Two small depth cameras in a delivery cart's nose have to look 15 degrees up and 16 degrees outward, one to each side. Each is 20 x 52 x 16 mm, weighs 40 g, stands upright with its top leaning 12 degrees outward, and has two M3 threads 28 mm apart in its back, with a USB-C socket between them. Design the piece that aims them. It lies on a flat upright steel face and is held by two M4 screws 28 mm either side of centre. From the midpoint between those screws, the cameras' front centres are 68 mm to each side, 6 mm higher and 30 mm out from the face. The steel has openings behind the cameras for their plugs. Both must keep their aim to each other. Indoor use, 400 a year.

Compound angles on both sides make this awkward to bend or mill, while a printer builds them as easily as a block. At 400 a year I print it in PETG, lying on its flat back.

It is one piece, so the cameras can't shift against each other: two wedges joined by a bar 120 x 26 x 4 mm, with 4.8 mm holes for the M4 screws. Each wedge's seat is tilted 18 degrees up and 12 degrees outward; together with the camera's 12 degree lean this gives the 15 and 16 degrees asked for.

The seats are 20 x 40 mm, shorter than the cameras, and lie 16 mm behind their fronts. A 10 x 16 mm passage through each wedge takes the plug. The M3 screws come from behind through 6.6 mm bores that stop 3 mm under the seat, so short screws reach the threads.

The model, in build123d:

```python
"""Camera carrier. Two wedges on a bar, which aim the cameras.

Its back, z = 0, lies on the steel face; y points up, z outward. The midpoint between the M4 screws is at x = 0, y = 124.
"""

from build123d import *

SIDES = (1, -1)  # left, right
PZ = (0, 0, 1)
NZ = (0, 0, -1)
UP = (Align.CENTER, Align.CENTER, Align.MIN)
CAMERA_X = 68
CAMERA_Z = 130
CAMERA_LEAN = 12
CAMERA = (20, 52, 16)
CAMERA_TILT, CAMERA_TOE, CAMERA_HOLES = 18, 12, 28  # with its lean each looks 15 degrees up and 16 outward
SENSOR_BACK, CAMERA_BASE, CAMERA_BASE_SCREWS = 30, (120, 26, 4), [(a * 28, 124) for a in SIDES]


def at(point, z=PZ, x=None):
    """The place of a piece whose own z points along z."""
    return Plane(point, x_dir=x, z_dir=z).location


CAMERAS = [Location((a * CAMERA_X, CAMERA_Z), -a * CAMERA_LEAN) for a in SIDES]
CAMERA_SEATS = [place * Pos(0, 0, SENSOR_BACK) * Rot(-CAMERA_TILT, 0, 0) * Rot(0, a * CAMERA_TOE, 0) * Pos(0, 0, -CAMERA[2]) for a, place in zip(SIDES, CAMERAS)]
CAMERA_SCREWS = [seat * at((0, a * CAMERA_HOLES / 2, -3), NZ) for seat in CAMERA_SEATS for a in SIDES]

with BuildPart() as carrier:
    with BuildSketch(*CAMERA_SEATS):
        RectangleRounded(CAMERA[0], CAMERA_HOLES + 12, 8)
    extrude(amount=-SENSOR_BACK)
    split(bisect_by=Plane.XY)
    with BuildSketch():
        with Locations((0, CAMERA_BASE_SCREWS[0][1])):
            Rectangle(*CAMERA_BASE[:2])
        with Locations(CAMERA_BASE_SCREWS):
            Circle(2.4, mode=Mode.SUBTRACT)
    extrude(amount=CAMERA_BASE[2])
    with BuildSketch(*CAMERA_SEATS):  # for the USB-C plugs
        RectangleRounded(10, 16, 2)
    extrude(amount=-SENSOR_BACK, mode=Mode.SUBTRACT)
    with Locations(CAMERA_SCREWS):
        Hole(1.8)
        Cylinder(3.3, SENSOR_BACK, align=UP, mode=Mode.SUBTRACT)

result = carrier.part
```
